Under load a lift fork's heel thrusts forward against the carriage, and this tie leads that thrust from the fork's two upright shanks into one carriage side plate. Take x from the fork's centreline. The shanks' inner faces are at x = ±54.4; at this height they are 73 mm deep from front edge to the start of the heel's inside round, which no weld may touch. The fork's blade lies directly below. The side plate, 19 mm thick, stands on top of the tie from x = -33 to -14. Thrust is about 24 kN per fork at the rated load, shared by both shanks. Each truck has two forks, so 120 ties are made a year.

The side plate stands off-centre, so the tie works as a short beam lying flat: 24 kN at 31 mm from one shank and 78 mm from the other gives 0.53 kN m. A piece 55 mm deep and 19 mm thick takes that with about 55 MPa, and leaves plenty for the welds at its ends.

It fills the 108.8 mm between the shanks exactly, so the thrust enters through its end faces. Its front edge is flush with the shanks' front. With 55 mm of depth it stops 18 mm before the heel's round and keeps weld heat and toes away from the most stressed spot.

The 19 mm thickness matches the side plate that stands on it, which suits equal fillets. A plain rectangle cut by laser from S355 plate does the job. It has no left or right, so both forks take the same piece.

The model, in FreeCAD:

```python
"""Shank tie."""

import FreeCAD as App
import Part
from FreeCAD import Vector

T13 = 12.7
T19 = 19.05
T25 = 25.4
FORK_W = 185
SHANK_TIE = 55
HEEL_Y = 1220
FACE_Y = HEEL_Y - T13
RIB_X = FORK_W / 2 - T13 - T25
SHANK_Y = FACE_Y - 85

tie = Part.makeBox(2 * RIB_X, SHANK_TIE, T19, Vector(-RIB_X, SHANK_Y, 0))

result = tie
Part.show(result)
```
